Ten small indoor robots a year carry a scanner whose two rear posts stand on a support of two layers; this is the lower layer, 7 mm high. From the midpoint between the posts, on the deck's top, M3 screws come up at 20 mm to either side and pass on through the upper layer, which is 10 × 49 mm and has 2.2 mm pegs, 2 mm long, at 15 mm to either side. The deck has a 2.6 mm hole and a slot at the same 15 mm, a memory card, 11 mm wide and 5 to 5.8 mm above the deck, ends 5.75 mm in front and pulls out backward by hand, a power bank begins 27.5 mm behind, and each post can press down with 42 N.

Load does not decide this part: 42 N on a post is well under 1 MPa on the solid nylon beneath it. Position does.

The block takes the upper layer's outline, 10 × 49 mm, so its front face stays 0.75 mm behind the memory card. A plain block would clear the card but lock it in: it must slide back about 10 mm to leave its socket. So a groove 13 mm wide and 3 mm deep runs through the top, from the front face right through the step behind, and the card slides out under the upper layer with 1 mm to spare below and at either side. Its end lies almost 11 mm inside, where no finger reaches, so the card gets a pull-tab of thin tape, stuck on before it goes into its socket and led out behind through the groove. Once past the upper layer, the 15 mm long card reaches 5 + 15 = 20 mm behind the posts' midpoint, short of the power bank at 27.5 mm, and lifts off the step. Two 3.4 mm holes pass the screws that clamp deck and both layers together. Pegs underneath enter the deck's hole and slot. The top repeats that hole and slot, 2.4 mm deep, for the upper layer's pegs, so the whole stack lines up before the screws go in.

It is printed from PA12 powder as it stands. The pegs underneath then need no support, which a filament print in this position would. A rounded step, 12 mm deep and with a 2 mm hole, stands out behind.

CAD program (build123d, mm):

```python
"""Rear plinth. The lower layer of the rear support; the origin lies between the rear posts."""

import math
from build123d import *

UP = (Align.CENTER, Align.CENTER, Align.MIN)
SIDES = (-1, 1)  # right, left
M3_CLEAR = 3.4
LEAD_IN = 0.4
PRINT_PLAY = 0.4  # across, where a piece goes into a printed one
PEG_D, PEG_L, PEG_SLOT = 2.2, 2, 3.4  # pairs of pegs locate what stands on the upper deck: one in a hole, one in a slot
REAR_POSTS = [(-42, s * 20) for s in SIDES]
BRIDGE = (10, 49)
BRIDGE_R = 1.5
PLINTH_H, PLINTH_STEP, STEP_HOLE = 7, (12, 36), 2  # a round step stands out behind the plinth: its reach and its chord
BRIDGE_PEGS = [(0, s * 15) for s in SIDES]
CARD_GROOVE = (13, 3)  # width and depth; the computer's memory card slides out through it, drawn by a tab of tape


def rod(d, z0, z1, *at, mode=Mode.ADD):
    """Upright cylinders from z0 to z1 in the part that is being built."""
    with Locations(*[(x, y, z0) for x, y in at or [(0, 0)]]):
        Cylinder(d / 2, z1 - z0, align=UP, mode=mode)


def pegs(*at):
    """Pegs under the part that is being built, with a lead-in at their ends."""
    rod(PEG_D, LEAD_IN - PEG_L, 0, *at)
    with Locations(*[(x, y, -PEG_L) for x, y in at]):
        Cone(PEG_D / 2 - LEAD_IN, PEG_D / 2, LEAD_IN, align=UP)


def peg_holes(top, *pairs):
    """Sinks a hole and a slot for each pair of pegs into the part that is being built; the slot points at the hole."""
    with BuildSketch(Plane.XY.offset(top), mode=Mode.PRIVATE) as holes:
        for (ax, ay), (bx, by) in pairs:
            with Locations((ax, ay)):
                Circle((PEG_D + PRINT_PLAY) / 2)
            with Locations((bx, by)):
                SlotOverall(PEG_SLOT, PEG_D + PRINT_PLAY, rotation=math.degrees(math.atan2(by - ay, bx - ax)))
    extrude(holes.sketch, PEG_L + 0.4, dir=(0, 0, -1), mode=Mode.SUBTRACT)


(reach, chord), back = PLINTH_STEP, -BRIDGE[0] / 2
with BuildPart() as plinth:
    with BuildSketch():
        RectangleRounded(*BRIDGE, BRIDGE_R)
        with BuildLine():
            ThreePointArc((back, chord / 2), (back - reach, 0), (back, -chord / 2))
            Line((back, -chord / 2), (back, chord / 2))
        make_face()
    extrude(amount=PLINTH_H)
    chamfer(plinth.edges().group_by(Axis.Z)[-1], LEAD_IN)
    with Locations((0, 0, PLINTH_H - CARD_GROOVE[1])):  # open at the front, at the top and behind the step
        Box(4 * reach, CARD_GROOVE[0], PLINTH_H, align=UP, mode=Mode.SUBTRACT)
    with Locations(*[(0, y) for _, y in REAR_POSTS]):
        Hole(M3_CLEAR / 2)
    with Locations((back - 2 * reach / 3, 0)):
        Hole(STEP_HOLE / 2)
    peg_holes(PLINTH_H, BRIDGE_PEGS)
    pegs(*BRIDGE_PEGS)

result = plinth.part
```
